- Takes a motor's drive to the hollow tube that tilts a robot's wrist.
- z = 0 is the gear's rear face. The driving pinion has 40 teeth, module 1.5, its axis 84 mm off, its teeth from z = 0 to 14.
- The tube slides in from the front, up to z = 0, with a 36-tooth involute spline of module 0.8 and 25° pressure angle. It must move lengthwise as the arm warms.
- A 40 × 52 × 7 bearing carries this gear at z = 22 to 29, inside a second gear. A 1.5 mm snap ring follows it.
- The second gear is held by six M5 screws on a 70 mm circle. Their heads, Ø8.5, face this gear from z = 15 to 20 and are driven from behind it.
- Room past the bearing: Ø48, up to z = 33.
- 20 N m, 2,080 rpm, grease; 800 a year.

72 teeth complete the 84 mm centres and give a 1.8 reduction. The gear is a plain 14 mm disc with a hub toward the front.

The hub is Ø43 up to z = 22, which makes the bearing's shoulder. It is ground to Ø40.012 there for a light press, then grooved to Ø38.5 for the snap ring. It ends at 32, inside the room allowed.

The spline is broached right through, so the tube can engage over nearly all of its 32 mm, and slide. Its tooth gaps reach Ø30.5, which leaves 4 mm of wall under the snap-ring groove.

Six Ø10 holes through the disc line up with the second gear's screws. Without them no driver could reach the heads once the two gears are joined.

Case-hardened 16MnCr5 suits both sets of teeth.

The model, in build123d:

```python
"""B gear. Its rear face, z = 0 in the brief, lies at z = 130 here; the front is toward +Z."""

import math
from dataclasses import dataclass, replace
from build123d import *

def facing(normal, x_dir):
    return lambda x=0, y=0, z=0: Plane((x, y, z), x_dir, normal)


top, bottom = facing((0, 0, 1), (1, 0, 0)), facing((0, 0, -1), (1, 0, 0))
near = facing((0, -1, 0), (1, 0, 0))


def polar(radius, angle):
    return radius * math.cos(math.radians(angle)), radius * math.sin(math.radians(angle))


def circle_of(d, count, first=0):
    return [polar(d / 2, first + 360 * k / count) for k in range(count)]


def steps(start, *lands):
    """Corners (diameter, z) of a stepped round: each land is (diameter, z at which it ends)."""
    starts = [start, *[z for _, z in lands]]
    return [corner for (d, z), z0 in zip(lands, starts) for corner in ((d, z0), (d, z))]


PITCH = {3: 0.5, 4: 0.7, 5: 0.8, 6: 1, 8: 1.25, 10: 1.5, 12: 1.75, 16: 2, 20: 2.5}
TAP_DRILL = {3: 2.5, 4: 3.3, 5: 4.2, 6: 5, 8: 6.8, 10: 8.5, 12: 10.2, 16: 14, 20: 17.5}
CLEAR = {3: 3.4, 4: 4.5, 5: 5.5, 6: 6.6, 8: 9, 10: 11, 12: 13.5, 16: 17.5, 20: 22}
SINK = {5: 9.5, 6: 11, 8: 14, 10: 17.5, 12: 19.5, 16: 26, 20: 40}
LEAD_IN = 0.5
TIGHT = 0.012
DRILL_POINT = 140


def spun(points):
    """A solid turned about Z from corners (diameter, z); a third number rounds that corner."""
    return Solid.revolve(near() * outline([(p[0] / 2, *p[1:]) for p in points]), 360, Axis.Z)


def outline(points, radius=0):
    """A flat face through corners (x, y), rounded by radius or by a third number of their own."""
    area = sum(a[0] * b[1] - a[1] * b[0] for a, b in zip(points, points[1:] + points[:1]))
    with BuildSketch() as sketch:
        with BuildLine():
            Polyline(*[p[:2] for p in (points if area > 0 else points[::-1])], close=True)
        make_face()
        for p in points:
            if r := p[2] if len(p) > 2 else radius:
                fillet(sketch.vertices().sort_by_distance((p[0], p[1], 0))[0], r)
    return sketch.face()


def disc(d, x=0, y=0):
    return Face(Wire.make_circle(d / 2, top(x, y)))


def prism(face, z0, z1, plane=Plane.XY, mode=Mode.ADD, taper=0):
    extrude(plane.offset(z0) * face, abs(z1 - z0), dir=plane.z_dir * math.copysign(1, z1 - z0), taper=taper, mode=mode)


@dataclass
class Holes:
    """Like holes below a plane: "clear" for a screw of that size, "tap", "ream" or "drill". Heads lie sink deep; rise is metal above the plane."""
    plane: Plane
    points: list
    kind: str
    size: float
    depth: float
    through: bool = False
    sink: float = 0
    rise: float = 0
    fine: float = 0
    run_out: float = 3  # pitches of drilled hole under a blind thread
    point: float = DRILL_POINT

    @property
    def pitch(self):
        return self.fine or PITCH[self.size]

    @property
    def d(self):
        return CLEAR[self.size] if self.kind == "clear" else self.size

    @property
    def drill(self):
        if self.kind == "tap":
            return self.size - self.fine if self.fine else TAP_DRILL[self.size]
        return round(self.d - 0.15, 2) if self.kind == "ream" else self.d

    @property
    def blind(self):
        return not (self.through or self.kind == "clear")

    @property
    def drilled(self):
        return self.depth + (self.run_out * self.pitch if self.kind == "tap" else 1 * (self.kind == "ream"))

    def cutters(self):
        side = steps(self.rise, *[(SINK[self.size], -self.sink)] if self.sink else [], (self.d, -self.depth))
        if self.blind and self.drill < self.d:
            side += steps(-self.depth, (self.drill, -self.drilled))
        tip = side[-1][1] - self.blind * self.drill / 2 / math.tan(math.radians(self.point / 2))
        cutter = spun([(0, self.rise), *side, (0, tip)])
        return [self.plane.location * Pos(*p) * cutter for p in self.points]

    def seats(self, *frames, lift=0):
        return [frame * self.plane.location * Pos(*p, lift - self.sink) for frame in frames for p in self.points]

    def threads(self):
        ends = [[list(self.plane.from_local_coords((*p, z))) for z in (0, -self.depth)] for p in self.points]
        return [{"male": False, "d": self.size, "pitch": self.pitch, "from": a, "to": b} for a, b in ends]


def machine(*cuts):
    for cut in cuts:
        add(cut.cutters(), mode=Mode.SUBTRACT)


@dataclass
class Turned:
    """A turned blank: corners (diameter, z) outside and inside, both with z rising. Square outer corners are chamfered."""
    outside: list
    inside: list = None

    def corners(self):
        ring = [*self.outside, *reversed(self.inside or [(0, self.outside[0][1]), (0, self.outside[-1][1])])]
        ring, result = [Vector(d / 2, z) for d, z in ring], []
        for before, here, after in zip(ring[-1:] + ring, ring, ring[1:] + ring[:1]):
            a, b = here - before, after - here
            square = here.X > 5 and a.normalized().cross(b.normalized()).Z > 0.99 and min(a.length, b.length) > 2.5 * LEAD_IN
            result += [here - a.normalized() * LEAD_IN, here + b.normalized() * LEAD_IN] if square else [here]
        return [(round(2 * p.X, 4), round(p.Y, 4)) for p in result]

    def section(self):
        return near() * outline([(d / 2, z) for d, z in self.corners()])


PRESSURE_ANGLE, BACKLASH = math.radians(20), 0.05  # off each gear's teeth


def half_gap(module, teeth, radius, angle=PRESSURE_ANGLE, backlash=BACKLASH):
    """Half the angle of an involute tooth gap at a radius."""
    pitch = module * teeth / 2
    roll = math.acos(min(1, pitch * math.cos(angle) / radius))
    return math.degrees(math.pi / 2 / teeth + backlash / 2 / pitch + math.tan(roll) - roll - math.tan(angle) + angle)


@dataclass
class Spur:
    """Involute teeth from z0 to z1, the first on +X."""
    module: float
    teeth: int
    z0: float
    z1: float
    angle: float = PRESSURE_ANGLE
    backlash: float = BACKLASH

    @property
    def tip(self):
        return self.module * (self.teeth + 2)

    def gaps(self):
        pitch = self.module * self.teeth / 2
        root, over = pitch - 1.25 * self.module, pitch + 1.1 * self.module
        foot = max(root, pitch * math.cos(self.angle))
        flank = [polar(r, half_gap(self.module, self.teeth, r, self.angle, self.backlash)) for r in (root, foot, (foot + over) / 2, over)]
        other = [(x, -y) for x, y in flank]
        with BuildSketch() as gap:
            with BuildLine():
                for side in flank, other:
                    ThreePointArc(*side[1:])
                    if foot > root:
                        Line(*side[:2])
                Line(flank[0], other[0])
                Polyline(flank[-1], (over + self.module, 0), other[-1])
            make_face()
        return [Pos(0, 0, self.z0) * Rot(0, 0, 360 * (k + 0.5) / self.teeth) * gap.face() for k in range(self.teeth)]

    def hob(self):
        extrude(self.gaps(), self.z1 - self.z0, dir=(0, 0, 1), mode=Mode.SUBTRACT)

    def meshing(self, wheel, wheel_angle, bearing):
        """The angle at which this gear meshes with a wheel, from whose centre it lies on that bearing."""
        return bearing + 180 + 180 / self.teeth + (bearing - wheel_angle) * wheel.teeth / self.teeth


@dataclass
class Spline(Spur):
    """An involute spline that centres on its flanks; the play comes off the shaft."""
    angle: float = math.radians(25)  # the shop's steepest hob, in place of 30
    backlash: float = 0.14  # hub and shaft each move 0.05 in hardening, and 0.04 is left to slide on

    @property
    def bore(self):
        return round(self.module * (self.teeth - 2), 2)

    @property
    def neck(self):
        return round(self.module * (self.teeth - 2.75), 2)

    def shaft(self, run_out):
        """Corners (diameter, z): a tapered nose that finds the hub, the teeth, and a neck for the hob."""
        return [(self.neck - 0.4, self.z0), *steps(self.z0 + 4, (self.tip, self.z1), (self.neck, self.z1 + run_out))]

    def hub(self):
        return disc(self.tip + 0.15 * self.module).cut(*replace(self, z0=0, backlash=0).gaps()).face()

    def broach(self):
        prism(self.hub(), self.z0, self.z1, mode=Mode.SUBTRACT)


BEARINGS = {6003: (17, 35, 10), "60_32": (32, 58, 13), 6808: (40, 52, 7), 6814: (70, 90, 10), 6904: (20, 37, 9), 6905: (25, 42, 9), 6910: (50, 72, 12)}
B_WHEEL_TEETH = Spur(1.5, 72, 130, 144)
R_WHEEL_TEETH = Spur(1.5, 72, 152, 166)
B_SPLINE = Spline(0.8, 36, B_WHEEL_TEETH.z0, 162)
R_WHEEL_SCREWS = circle_of(70, 6)
SNAP_RING = (38.5, 43.1, 1.5)
B_WHEEL_RING = R_WHEEL_TEETH.z0 + BEARINGS[6808][2]
B_WHEEL = Turned(steps(B_WHEEL_TEETH.z0, (B_WHEEL_TEETH.tip, B_WHEEL_TEETH.z1), (43, R_WHEEL_TEETH.z0), (40 + TIGHT, B_WHEEL_RING), (SNAP_RING[0], B_WHEEL_RING + 1.6), (39.8, B_SPLINE.z1)),
                 steps(B_WHEEL_TEETH.z0, (B_SPLINE.bore, B_SPLINE.z1)))
B_WHEEL_HOLES = Holes(bottom(z=B_WHEEL_TEETH.z0), R_WHEEL_SCREWS, "drill", 10, 14, through=True)


def broached_gear(blank, teeth, drive, *cuts):
    with BuildPart() as gear:
        revolve(blank.section(), Axis.Z)
        machine(*cuts)
        teeth.hob()
        drive.broach()
    return gear.part


def ring(bore, outside, width):
    with BuildPart() as part:
        with BuildSketch():
            Circle(outside / 2)
            Circle(bore / 2, mode=Mode.SUBTRACT)
        extrude(amount=width)
    return part.part


result = broached_gear(B_WHEEL, B_WHEEL_TEETH, B_SPLINE, B_WHEEL_HOLES)
```
